This is the outermost of three hinges for a drone's aileron, at the end of the aileron's bay. The datum is the hinge axis, with y aft and z up.

- A 6 mm carbon rod turns in it, and must be free to slide lengthwise as the wing's skins grow with heat.
- It sits between two wing skins and is bonded to both. Their inner faces are 6.3 mm above and below the axis, and run straight to a point 44 mm behind it and 3.4 mm below it. For the glue, each skin is set a further 0.08 mm out from there.
- Load on this hinge: about 5 N, up or down.
- No lubrication, 0 to 40 °C.
- Room along the rod: 12 mm.
- Fits left and right wings alike; 80 a year.

Five newtons on a slow hinge let the carbon rod run straight in nylon, dry and without a bush. Sintered PA12 also gives the wedge its two slopes directly, so no bevels need cutting.

The block fills the room between the skins from 16 mm ahead of the axis to 30 mm behind it. It is 17.3 mm high at the front and 4 mm at the rear. Those long sloping faces are the glue area, and they hold the skins at the right distance where the bay's cut-out ends.

The hole is 6.3 mm, so the rod turns and slides with 0.3 mm of play. About 3 mm of nylon is left above and below it. A thickness of 8 mm along the rod gives the hinge some length and the skins a firm seat. The piece is a plain slab, the same from both faces, so one shape serves both wings.

CAD program (CadQuery, mm):

```python
"""Hinge block."""

import cadquery as cq

WING_FOIL = [(0, 0, 0), (0.5, 1.3, -1), (2, 2.8, -2), (5, 4.6, -2.9), (10, 6.6, -3.6), (18, 8.6, -4), (28, 9.9, -4), (40, 10.2, -3.6),
             (52, 9.5, -3.1), (64, 7.8, -2.4), (76, 5.3, -1.6), (88, 2.65, -0.8), (100, 0, 0)]
SKIN = 0.9
AILERON_CHORD = 45
HINGE_RIB = 8
PIN_D = 6
WEDGE = [WING_FOIL[-3][k] / (100 - WING_FOIL[-3][0]) for k in (1, 2)]  # slopes of the wing's straight tail
HINGE_Z = (AILERON_CHORD - SKIN) * sum(WEDGE) / 2


def wedge(front, rear):
    """The room between the skins from front to rear, as y and z about the aileron's hinge."""
    return [(y, (AILERON_CHORD - SKIN - y) * WEDGE[k] - HINGE_Z) for y, k in ((front, 1), (rear, 1), (rear, 0), (front, 0))]


result = (
    cq.Workplane("YZ")
    .polyline(wedge(-16, 30))
    .close()
    .moveTo(0, 0)
    .circle((PIN_D + 0.3) / 2)
    .extrude(HINGE_RIB / 2, both=True)
)
```
